This part carries a chiller's compressor above its condenser. Positions (right, rear) are in mm from the condenser's centre; heights are from the base's floor.
- Compressor: 9.5 kg, on rubber mounts with M6 bolts at (±50.8, -47.5) and (±50.8, 117.5).
- Support: two end plates, 65 high, inner faces at ±93, with pilot holes at (±103, ±100) for 4.2 mm screws.
- The fins, 184 x 250, are 54 high. 160 m³/h of air rises through them and on to the compressor.
- A 3 mm thick filter slides in along the floor from the front.
- 4.2 mm tapping screws hold two panel struts to the front face, at -137, ±80 across, 37 and 54 high. More hold the mains inlet at -88 and -103 across, -20.5 and -72.5 along; a transformer at (3, -110) and (57, -110); a drier at (66, -65).
- M4 earth stud at (-55, -110).
- The fan panel's foot is 140 behind.
- 4,000 a year.

The compressor needs a stiff deck, yet all the cooling air has to pass through it. I cut the deck from 2 mm galvanised sheet with four windows, 0.023 m² together, so 160 m³/h passes at 0.044 / 0.023 = 1.9 m/s.

Between the windows a bar 49 mm wide carries the front mounts. Each mount brings 9.5 x 9.81 / 4 = 23 N, 43 mm from the end plate's web. Less its 6.6 mm bolt hole, the bar alone would see 23 x 43 / (42.4 x 2² / 6) = 35 MPa, which is low for steel.

Front and rear are folded down. The folds stiffen the deck, keep the air from leaving under it, and give the struts a face to screw to. They end 5 mm above the floor, so the filter slides under with 2 mm to spare.

The folded part is 185 mm wide and drops between the end plates. Side wings, 220 mm long, lie on top of them. Tapping screws bite in 3.3 mm holes. The end plates' screws get 4.5 mm holes, since they bite below.

CAD program (CadQuery, mm):

```python
"""Compressor frame. x points right, y to the rear, z up; the condenser's centre is at x = 0, y = -40, the base's floor at z = 47."""

import cadquery as cq

SIDES = (-1, 1)
PILOT = 3.3
CLEAR = 4.5
STRUT_X = 80
STRUT_ZS = (84, 101)
FLOOR_Z = 47
TUBE_PITCH = 25
TUBES = 10
FIN_Y = -40
FIN_L = TUBES * TUBE_PITCH
DECK_T = 2
BEND_R = 2
PLATE_X = 93
SCREW_X = 103
DECK_X = 110
DECK_Z, DECK_FRONT, DECK_REAR = 114, -177, 94
DECK_YS = (FIN_Y - 100, FIN_Y + 100)
POT_Y = -5
MOUNTS = [(50.8 * a, POT_Y + 82.5 * b) for a in SIDES for b in SIDES]  # the usual 4 x 6.5 inch compressor foot
TRANSFORMER, TRANSFORMER_PITCH, EARTH = (30, -150), 54, (-55, -150)
INLET = cq.Plane((-122.5, -86.5, 151), (0, 0, 1), (-1, 0, 0))
INLET_YS = [INLET.origin.y + 26 * s for s in SIDES]
INLET_SCREWS = [(x, y) for x in (-88, -SCREW_X) for y in INLET_YS]
COLUMN_X = 87.5
COIL_R = 15
GLAND_X = COLUMN_X + COIL_R
CAPILLARY_PITCH = 2.5
CAPILLARY_TURNS = 7.25
DRIER_D = 19
DRIER_TIE_Y = -105
TIE_HEAD = (6.4, 8.8, 4.6)
TIE_HOLE = 4.4
DRIER_X = GLAND_X - CAPILLARY_PITCH * CAPILLARY_TURNS
TIE_EYE = (DRIER_X - DRIER_D / 2 - TIE_HEAD[2] - TIE_HOLE, DRIER_TIE_Y)


def bent_block(width, depth, height, radius):
    """A block standing on the lower ends of the frame, its top front and rear edges rounded."""
    return (
        cq.Workplane("XY", origin=(0, (DECK_FRONT + DECK_REAR) / 2, low))
        .box(width, depth, height, centered=(True, True, False))
        .edges("|X and >Z")
        .fillet(radius)
    )


front, low = DECK_FRONT + DECK_T / 2, FLOOR_Z + 5
width, depth, height = 2 * PLATE_X - 1, DECK_REAR - DECK_FRONT, DECK_Z - low
pilots = [TIE_EYE] + INLET_SCREWS + [(TRANSFORMER[0] + s * TRANSFORMER_PITCH / 2, TRANSFORMER[1]) for s in SIDES]

frame = bent_block(width, depth, height, BEND_R + DECK_T).cut(
    bent_block(width + 2, depth - 2 * DECK_T, height - DECK_T, BEND_R)
)

deck = (
    cq.Workplane("XY", origin=(0, FIN_Y, DECK_Z))
    .rect(2 * DECK_X, FIN_L - 30)
    .extrude(-DECK_T)
    .edges("|Z")
    .fillet(3)
)
frame = frame.union(deck)

for xs, y, w, h in (([0], POT_Y + 2.5, 162, 123), ([0], -125.5, 82, 25), ([-72, 72], -125.5, 22, 25)):  # air windows
    for x in xs:
        window = (
            cq.Workplane("XY", origin=(x, y, DECK_Z))
            .rect(w, h)
            .extrude(-DECK_T)
            .edges("|Z")
            .fillet(8)
        )
        frame = frame.cut(window)

for places, d in ((MOUNTS, 6.6), (pilots, PILOT), ([EARTH] + [(s * SCREW_X, y) for s in SIDES for y in DECK_YS], CLEAR)):
    frame = frame.cut(
        cq.Workplane("XY", origin=(0, 0, DECK_Z)).pushPoints(places).circle(d / 2).extrude(-DECK_T)
    )

frame = frame.cut(
    cq.Workplane("XZ", origin=(0, front, 0))
    .pushPoints([(s * STRUT_X, z) for s in SIDES for z in STRUT_ZS])
    .circle(PILOT / 2)
    .extrude(2.5, both=True)
)

result = frame
```
